- Carries one of two magnet rows on a servo motor's shaft and closes their magnetic circuit. Two follow each other on the shaft.
- Shaft seat: 28.04 mm. One key, 6 mm wide and 14 mm long, stands 2.5 mm out of the seat and lies half in each core.
- Each row has eight arc magnets: 40.5 degrees, 39.4 mm long, inner radius 22.05 mm, bonded on.
- The second row must stand 7.5 degrees off the first, to smooth the torque.
- Magnets must be placed without a jig. They are only 1.2 mm thick at their edges.
- Together the two cores carry 15 N m, reversing, at up to 5,000 rpm.
- Required: 8,000 a year.

The flux here hardly changes, so solid metal will do in place of sheets. Pressed and sintered steel gives ribs, keyway and length in one stroke; only the bore is ground.

One shape serves both rows. The magnet beds lie 3.75 degrees to one side of the keyway. Turn the second core end for end on the same key, and its beds lie 3.75 degrees to the other side: 7.5 in all, from one die.

Eight ribs, 1.5 mm wide and 0.8 mm high, place the magnets on the 44 mm body and stay below their 1.2 mm edges. The core is 39.5 mm long, just over the magnets.

Sintered steel is brittle at a keyway. The bore is therefore 28.02 mm, only 0.02 mm of grip, and the keyway's corners have 0.5 mm radii. The key can carry the torque alone: 7.5 N m / 14 mm = 536 N on 4 × 2.5 mm, or 54 MPa. Lead-ins at both ends finish in a 0.2 mm land, so the punches have no feather edge.

CAD program (build123d, mm):

```python
"""Rotor core."""

from build123d import *

LEAD_IN, EDGE = 0.5, 0.3  # chamfers at the bore's ends; radius of the ribs' corners
POLES, CORE_D, CORE_L, CORE_BORE, CORE_FIT = 8, 44, 39.5, 28, 0.04  # two like cores, back to back on one key, give the skew
CORE_GRIP, CORE_KEYWAY_R = 0.02, 0.5  # sintered steel is brittle at a keyway, so the cores grip the seat only lightly
CORE_GROUND_BORE = CORE_BORE + CORE_FIT - CORE_GRIP
RIB_W, RIB_H, CORE_LAND = 1.5, 0.8, 0.2  # ribs place the magnets
SKEW = 7.5
KEY_W = 6
HUB_KEY_DEPTH = 2.8


def half_section(points):
    """The sketch that a round piece is revolved from; points are (diameter, z)."""
    with BuildSketch(Plane.XZ) as section:
        with BuildLine():
            Polyline(*[(d / 2, z) for d, z in points], close=True)
        make_face()
    return section.sketch


def core_outline():
    """The keyway lies on +x, and the magnets' beds half the skew beside it."""
    with BuildSketch() as outline:
        Circle(CORE_D / 2)
        with PolarLocations(CORE_D / 2, POLES, (360 / POLES + SKEW) / 2):
            RectangleRounded(2 * RIB_H, RIB_W, EDGE)
    return outline.sketch


def core_hole(bore):
    with BuildSketch() as hole:
        Circle(bore / 2)
        RectangleRounded(CORE_BORE / 2 + HUB_KEY_DEPTH, KEY_W, CORE_KEYWAY_R, align=(Align.MIN, Align.CENTER))
    return hole.sketch


bore = CORE_GROUND_BORE

land, mouth = CORE_BORE + 2 * CORE_LAND, CORE_BORE + 2 * (CORE_LAND + LEAD_IN)
with BuildPart() as core:
    with BuildSketch():
        add(core_outline())
        add(core_hole(bore), mode=Mode.SUBTRACT)
    extrude(amount=CORE_L)
    for end, way in ((0, 1), (CORE_L, -1)):
        revolve(half_section([(0, end), (mouth, end), (land, end + way * LEAD_IN), (0, end + way * LEAD_IN)]), Axis.Z, mode=Mode.SUBTRACT)

result = core.part
```
